Door over six AA cells in a toy's controller, 30,000 a year. It must open only with a tool, and the screw must stay with the door, as IEC 62115 asks.

Datum: the screw's axis, y up, z = 0 at the ledge that the door lies on, z outward. The recess is 1.5 mm deep and 59.6 mm wide from y = 6.0 to 95.8, with an 8.6 mm wide bay running down to y = -4.8 round the screw. The cell bay inside is 57 mm wide, from y = 7.5 to 95.7. The wall above it has two slots at x = ±14, 7.6 mm wide, from z = -1.3 to -3.1.

The cells lie across, their tops at z = -1.2, and must not jump off their contacts when the toy is dropped; together they weigh 138 g. The screw is M2.5, countersunk 90 degrees, head 4.7 mm, with a waist that carries a 6 mm retaining washer under the door. The washer lies in a pocket in the ledge, 6.3 mm wide and 0.7 mm deep.

With one screw at the bottom, the top edge must hook in. Two tongues, 7 mm wide and 1.2 mm thick, drop below the door and reach 1.8 mm past its edge into the slots. The door goes in tilted, swings shut and is screwed down.

The plate is ABS, 3 mm thick, and stands 1.5 mm proud of the case. It measures 59.2 × 89.4 mm, 0.2 mm clear of the recess all round, with a 7.8 mm tab for the screw. The tab's hole is 2.7 mm, so the M2.5 thread passes but the 6 mm washer cannot. That keeps screw and door together.

A flat plate would leave the cells 1.2 mm of room to jump. Four ribs along the inside, 0.9 mm high and 1.3 mm thick, cut that to 0.3 mm. The inner two cross all six cells, and all four stiffen the plate where it spans the bay. The outermost two lie close to the bay's side walls and keep the contacts down. The tool opens straight, with no slides.

A drop sets the thickness. Only the tongues and the screw hold the door outward, 96 mm apart, and a flush plate of 1.5 mm, even with its ribs (I = 23 mm⁴, E = 2300 MPa), would bow 0.3 mm under the bare weight of the cells. A fall on the back that stops the toy at 50 g makes that 68 N: some 14 mm of bow and 55 MPa, against about 40 MPa for ABS, and the cells would leave their contacts. So plate and tab are 3 mm thick, with a 5 mm counterbore 1.5 mm deep over the countersink, which seats the screw's head as deep as in a flush door. The plate (I = 151 mm⁴) then bows about 2 mm, at 13 MPa. With the 0.3 mm of room the cells shift less than 3 mm; their 5.1 mm poles slip off the 4 mm flats of the contacts only at 4.5 mm, so at 50 g they stay on.

The model, in build123d:

```python
"""Battery door. y = 0 is the case's middle, 44.5 above the screw's axis; z = 0 is the ledge."""

from build123d import *

RIB = 1.3
REAR_DEPTH = 21
CELL_PITCH = 14.6
BAY = 57, 88.2
BAY_AT = 7.1  # its middle; the case's top wall closes it
BAY_FLOOR = 4
DOOR = 59.2, 89.4, 1.5  # width, height, and depth of its recess
DOOR_PROUD = 1.5  # it stands so far out of the case; a flush plate would let the cells off their contacts in a drop
DOOR_TOP = BAY_AT + BAY[1] / 2 - 0.1
DOOR_TAB = 7.8
DOOR_SCREW = 0, -44.5
CAPTIVE = 2.5, 10, 4, 1.8, 4.7  # the door's screw, captive as IEC 62115 asks: thread, length, length of the thread, waist, head
CAPTIVE_HOLE = 2.7
CAPTIVE_WELL = 5  # counterbore over the screw's head
TONGUES = -14, 14
TONGUE = 7, 1.8, 1.2, 1.4  # width, reach, thickness, drop below the door
HIGH = Align.CENTER, Align.CENTER, Align.MAX


def rounded(width, height, corner=0, grow=0.0):
    with BuildSketch() as outline:
        if corner:
            RectangleRounded(width + 2 * grow, height + 2 * grow, max(corner + grow, 0.5))
        else:
            Rectangle(width + 2 * grow, height + 2 * grow)
    return outline.sketch


LEDGE = REAR_DEPTH - DOOR[2]


def door_outline(grow=0.0):
    with BuildSketch() as outline:
        with Locations((0, DOOR_TOP - DOOR[1] / 2)):
            add(rounded(*DOOR[:2], 1, grow))
        with Locations((DOOR_SCREW[0], DOOR_SCREW[1] + 2)):
            add(rounded(DOOR_TAB, DOOR_TAB + 5, 2, 2 * grow))
    return outline.sketch


width, reach, thick, drop = TONGUE
with BuildPart() as door:
    extrude(door_outline(), DOOR[2] + DOOR_PROUD)
    with Locations(*[(x, DOOR_TOP) for x in TONGUES]):
        with Locations((0, 0, -drop)):
            Box(width, 2 * reach, thick, align=HIGH)
        with Locations((0, -reach / 2)):
            Box(width, reach, drop, align=HIGH)
    with Locations((0, BAY_AT)), GridLocations((BAY[0] - RIB - 0.2) / 3, 0, 4, 1):
        Box(RIB, BAY[1] - 10, LEDGE - BAY_FLOOR - CELL_PITCH, align=HIGH)  # keep cells and contacts down
    with Locations((*DOOR_SCREW, DOOR[2])):
        CounterSinkHole(CAPTIVE_HOLE / 2, CAPTIVE[4] / 2, counter_sink_angle=90)
    with Locations((*DOOR_SCREW, DOOR[2] + DOOR_PROUD)):
        Cylinder(CAPTIVE_WELL / 2, DOOR_PROUD, align=HIGH, mode=Mode.SUBTRACT)  # the head lies level with the case

result = door.part
```
